Two expansion slots open through the upper end of a server, and this piece holds the end brackets of their cards.

Datum: x 0 at the outer face of the riser's web, y 0 at the seat of the card brackets and rising out of the server, z 0 at the chassis underside; mm.

- Standard brackets, 18.42 wide and 0.8 thick, lie against the seat from below, centred at z 30.1 and 9.78. Their bent tabs seat at x -113.96, with M3 screws at y 5.08, z 39.31 and 18.99, driven toward +x.
- The chassis floor, 1 thick, has a slot from x -110 to 0, y -1.3 to 1.3.
- The riser's web, 1 thick, ends at y -1. The brackets' other ends lie between it and the seat, and it keeps them from dropping.
- A roof sheet lies above, underside at z 41.5, from x -109 to -2 and out to y 12. Nothing may rise past z 42.5, the underside of the server's cover.
- A card of 1.5 kg hangs from its bracket, 15 N along -y.
- Oil must leave through the slots and between them.
- Needed: 2,000 a year.

The frame has to seat two standard brackets and let oil out. It is punched and bent from 1.0 galvanised steel.

The face has two windows of 93 x 12.2. They leave about 3 of each bracket's width bearing on either long side. Between them, where 8 of sheet remains, a row of eighteen 3 mm square vents passes more oil. The brackets' edges leave 1.9 of each vent's height open, about 103 mm² in all.

One end is bent outward by 12 to take the tabs. A 1.0 sheet holds only two turns of M3, so the screw holes are drawn into collars 1.1 high and tapped, for 2.1 of thread. This flange rises to z 42.5, past the roof's end, to leave metal round the upper screw.

The top edge is also bent outward and is riveted under the roof at three places. Two tabs, 8 wide, drop into the floor slot and locate the foot without fasteners.

CAD program (CadQuery, mm):

```python
"""Twin frame."""

import cadquery as cq

T = 1  # sheet, and its inside bend radius
H = 43.5
TOP = H - T  # the cover lies flush between the walls, and all else ends under it
RIVET_HOLE = 3.1
STANDOFF = 4
CARD_T = 1.6
SLOT_PITCH = 20.32
SLOT_FLOOR = 3.5
TIPS = STANDOFF + CARD_T + SLOT_FLOOR  # from a web's outer face to the tips of its card's fingers
SLOT_Z = 37.2
BLANK_W = 18.42
BLANK_OFF = 7.1
BLANK_WINDOW = 12.2
BLANK_SCREW = 5.08
SEAT = 104.86
LEDGE = -TIPS - SEAT
BLANK_Z = (SLOT_Z - BLANK_OFF, SLOT_Z - BLANK_OFF - SLOT_PITCH)
COLLAR_H = 1.1

# Slot face, bent into the ledge that the blanks are screwed to
frame = (
    cq.Workplane("XY", origin=(0, 0, T))
    .moveTo(1.5, 0)
    .lineTo(LEDGE + 2 * T, 0)
    .tangentArcPoint((LEDGE, 2 * T), relative=False)
    .lineTo(LEDGE, 12)
    .lineTo(LEDGE + T, 12)
    .lineTo(LEDGE + T, 2 * T)
    .tangentArcPoint((LEDGE + 2 * T, T), relative=False)
    .lineTo(1.5, T)
    .close()
    .extrude(TOP - 4 * T)
)
ledge_top = cq.Workplane("XY", origin=(LEDGE, 2 * T, 30)).box(T, 12 - 2 * T, TOP - 30, centered=False)

# Top flange
flange = (
    cq.Workplane("YZ", origin=(-107.5, 0, 0))
    .moveTo(0, 30)
    .lineTo(0, TOP - 3 * T)
    .tangentArcPoint((2 * T, TOP - T), relative=False)
    .lineTo(12, TOP - T)
    .lineTo(12, TOP - 2 * T)
    .lineTo(2 * T, TOP - 2 * T)
    .tangentArcPoint((T, TOP - 3 * T), relative=False)
    .lineTo(T, 30)
    .close()
    .extrude(107.5 - 5)
)
frame = frame.union(ledge_top).union(flange)

# Slot windows, with a row of square vents between them
windows = (
    cq.Workplane("XZ")
    .pushPoints([(-57.5, z) for z in BLANK_Z])
    .rect(93, BLANK_WINDOW)
    .extrude(-T)
    .edges("|Y")
    .fillet(1)
)
vents = (
    cq.Workplane("XZ", origin=(-57, 0, sum(BLANK_Z) / 2))
    .rarray(5, 5, 18, 1)
    .rect(3, 3)
    .extrude(-T)
)
frame = frame.cut(windows).cut(vents)

# Feet
feet = (
    cq.Workplane("XY")
    .pushPoints([(x, 0) for x in (-100, -20)])
    .box(8, T, T, centered=(True, False, False))
)
frame = frame.union(feet)

# Rivet holes in the top flange
rivet_holes = (
    cq.Workplane("XY", origin=(0, 0, TOP))
    .pushPoints([(x, 7) for x in (-103, -58, -13)])
    .circle(RIVET_HOLE / 2)
    .extrude(-(2 * T + 0.1))
)
frame = frame.cut(rivet_holes)

# Collars, drawn out of the sheet and tapped M3
screws = [(BLANK_SCREW, z + BLANK_W / 2) for z in BLANK_Z]
collars = (
    cq.Workplane("YZ", origin=(LEDGE + T, 0, 0))
    .pushPoints(screws)
    .circle((3 + T) / 2)
    .extrude(COLLAR_H)
)
taps = (
    cq.Workplane("YZ", origin=(LEDGE, 0, 0))
    .pushPoints(screws)
    .circle(3 / 2)
    .extrude(T + COLLAR_H)
)
frame = frame.union(collars).cut(taps)

result = frame
```
